- The hinge pin on which a boat's electric drive tilts, from 5° under to 60° up, at 4° a second.
- Fixed side: two bracket cheeks, 12 mm thick, inner faces 240 mm apart, both reamed 25 mm in line.
- Moving side: two plastic bushes of 25.1 mm bore and 34 mm length, their middles 204 mm apart.
- Worst load: full thrust at half lock, against the tilt ram and sideways at once. It puts 12.9 kN on one bush, square to the pin and nearly vertical, and about 5 kN, nearly level, on the other.
- Splashed with sea water all season.
- Must go in and come out from one side, with the drive hanging in place, and must not wander.
- It must not draw the cheeks together.
- 25 a year.

Sea water and a bush that wants a smooth, rust-free journal point to 316, turned from bar.

The bores set the diameter. At 24.94 the pin slides through both 25 mm cheeks by hand, and the bushes keep 0.16 of running play. The loaded bush sits about 24 mm from the middle of its cheek, which takes 12.9 x 228 / 252 = 11.7 kN. The bending stress is 11,700 x 24 / (π x 24.94³ / 32) = 184 MPa. That stays under 316's yield of about 205, though not by much.

To load it from one side, one end has a 34 mm head, 5 thick, and the other an M8 thread 20 deep for a screw and washer. The shank is 264.3 long against 264 over the cheeks. The washer therefore clamps on the pin's end and the cheeks stay free by 0.3. A 1 mm chamfer leads the pin through the four bores.

The part in FreeCAD (millimetres):

```python
"""Pivot pin."""

import math
import FreeCAD as App
import Part
from FreeCAD import Vector

BRACKET_T = 12
CHEEK_Y = 120
PIN_D = 25
PIN_PLAY = 0.06


def spun(outline):
    """Revolves a (radius, length) outline about Z."""
    points = [Vector(r, 0, z) for r, z in outline]
    face = Part.Face(Part.makePolygon(points + points[:1]))
    return face.revolve(Vector(0, 0, 0), Vector(0, 0, 1), 360)


def blind_thread(size, face, depth):
    """A tapped hole that goes this deep from a face, up or down, with the tap drill's run beyond."""
    drill, way = {5: 4.2, 6: 5, 8: 6.8, 16: 14}[size] / 2, math.copysign(1, depth)
    floor = depth + way * size / 2
    hole = spun([(0, 0), (size / 2, 0), (size / 2, depth), (drill, depth), (drill, floor),
                 (0, floor + way * drill * math.tan(math.radians(31)))])
    return hole.translated(Vector(0, 0, face))


def pin_outline(grip):
    radius = (PIN_D - PIN_PLAY) / 2
    return [(16.5, -5), (17, -4.5), (17, 0), (radius, 0), (radius, grip - 0.7), (radius - 1, grip + 0.3)]


grip = 2 * (CHEEK_Y + BRACKET_T)

pin = spun([(0, -5), *pin_outline(grip), (0, grip + 0.3)])
pin = pin.cut(blind_thread(8, grip + 0.3, -20))

result = pin
Part.show(result)
```
